The first wrist joint of a painting robot turns on a crossed roller bearing in the front of a gear case. This part holds the bearing in and carries the shaft seal. Heights count forward from the case's front face.

- Bearing: outer ring 150 mm outside and 140 inside, its front face at −2 mm. It must be clamped without play.
- Case front: 182 mm across, with sixteen M4 threads on a 166 mm circle, the first at 15°.
- Seal: 130 × 140 × 5 mm, pressed in from behind. It runs on a 130 mm track.
- The turning wrist body passes at +7 mm.
- A 4 mm gauge pin enters at zero, at 78 mm radius and 72°.
- Tilting moment on the bearing: up to 400 N m.
- Grease inside, solvent and overspray outside.
- 400 a year.

So that the ring meets the bearing before the case, its spigot is 2.3 mm long in a recess 2 mm deep. That leaves a gap of 0.3 mm at the case's face until the screws are tightened. They pull 8.5 mm outside the spigot's edge and tip the flange, whose rim lies 16 mm outside that edge. With its spigot the flange's section has about 500 mm⁴, so closing the gap at the rim takes 2π × 69000 × 500 × (0.3 / 16) / 79 ≈ 51000 N mm, or 51000 / (16 × 8.5) ≈ 380 N a screw. From there on the rim bears on the case too. Of 3000 N a screw, (3000 × 7.5 + 380 × 8.5) / 16 ≈ 1600 N reach the outer ring. The spigot is 149.96 mm across, so it enters the bearing's seat freely. It goes in with flange sealant, as its free fit and the rim's bare edge on the case would otherwise let solvent in and grease out.

The flange is 182 mm across like the case and ends at +6 mm, 1 mm short of the turning body. Nothing may stand proud there, so the sixteen M4 screws are countersunk. At 400 N m the bearing pushes on the spigot with at most 4 × 400 / (16 × 0.149) ≈ 670 N a screw, well below those 1600 N, so it stays clamped without play.

The seal sits in a 140 mm bore, against a 1 mm lip at the front that is open to 136 mm. The gauge hole lies between two screws. As drawn it misses its need: the tipped flange sets it askew by 5.7 × 0.3 / 16 ≈ 0.11 mm over its length, and a 4 mm pin jams. It must be drilled to 3.8 mm, and reamed to 4 mm only when the ring is screwed to its case.

6061-T6 tube wastes little metal and turns cleanly. It also resists the solvent without paint.

The model, in FreeCAD:

```python
"""Front ring. z points forward from where axis 4, on which this joint turns, meets axis 5, the next one; the case's front face lies at z = -52."""

import math
import FreeCAD as App
import Part
from FreeCAD import Vector

EDGE = 0.5  # lead-in on turned edges, and the break on plates
SLIP = 0.02  # off a spigot's radius
NIP = 0.3  # left under a clamping ring until its screws are tightened, so that it meets the bearing first
CLEAR = {3: 3.4, 4: 4.5, 5: 5.5, 6: 6.6, 8: 9, 10: 11, 12: 13.5, 14: 15.5, 20: 24}


def polar(r, angle):
    return r * math.cos(math.radians(angle)), r * math.sin(math.radians(angle))


def circle(count, r, start=0):
    return [polar(r, start + 360 * k / count) for k in range(count)]


def turned(profile):
    """Revolves a half section (r, z) about the z axis."""
    points = [Vector(r, 0, z) for r, z in profile]
    face = Part.Face(Part.makePolygon(points + points[:1]))
    return face.revolve(Vector(0, 0, 0), Vector(0, 0, 1), 360)


GEAR_CASE_FRONT = -52  # counted from where axes 4 and 5 meet
GEAR_CASE_FRONT_R = 91
ROLL_BEARING = (120, 150, 16)
ROLL_SEAT = -70
ROLL_SHOULDER = ROLL_SEAT + ROLL_BEARING[2]
ROLL_SEAL = (130, 140, 5)
SEAL_LIP = 1  # the shoulder that each seal is pressed against
ROLL_BODY_REAR = 45

FRONT_RING_SCREWS = circle(16, 83, 15)
FRONT_FACE = -ROLL_BODY_REAR - 1

spigot_r = ROLL_BEARING[1] / 2 - SLIP
flange = GEAR_CASE_FRONT + NIP
seal_r = ROLL_SEAL[1] / 2
lip_r = seal_r - 2
FRONT_RING = turned([
    (seal_r + EDGE, ROLL_SHOULDER),
    (spigot_r - EDGE, ROLL_SHOULDER),
    (spigot_r, ROLL_SHOULDER + EDGE),
    (spigot_r, flange),
    (GEAR_CASE_FRONT_R - EDGE, flange),
    (GEAR_CASE_FRONT_R, flange + EDGE),
    (GEAR_CASE_FRONT_R, FRONT_FACE - EDGE),
    (GEAR_CASE_FRONT_R - EDGE, FRONT_FACE),
    (lip_r + EDGE, FRONT_FACE),
    (lip_r, FRONT_FACE - SEAL_LIP / 2),  # the chamfers on both sides of the lip meet here
    (lip_r + EDGE, FRONT_FACE - SEAL_LIP),
    (seal_r, FRONT_FACE - SEAL_LIP),
    (seal_r, ROLL_SHOULDER + EDGE),
])

hole_r = CLEAR[4] / 2
countersink_r = 9 / 2
screw_hole = turned([
    (0, EDGE),
    (countersink_r + EDGE, EDGE),
    (hole_r, hole_r - countersink_r),
    (hole_r, -6),
    (0, -6),
])
FRONT_RING_HOLES = [screw_hole.translated(Vector(x, y, FRONT_FACE)) for x, y in FRONT_RING_SCREWS]

ROLL_LUG_ANGLE = 162  # a pin through the lug enters the front ring when axis 4 stands at zero
ROLL_LUG_R = 78
x, y = polar(ROLL_LUG_R, ROLL_LUG_ANGLE - 90)
FRONT_RING_GAUGE = Part.makeCylinder(4 / 2, 6 + EDGE, Vector(x, y, FRONT_FACE - 6))

result = FRONT_RING.cut(FRONT_RING_HOLES + [FRONT_RING_GAUGE])
Part.show(result)
```
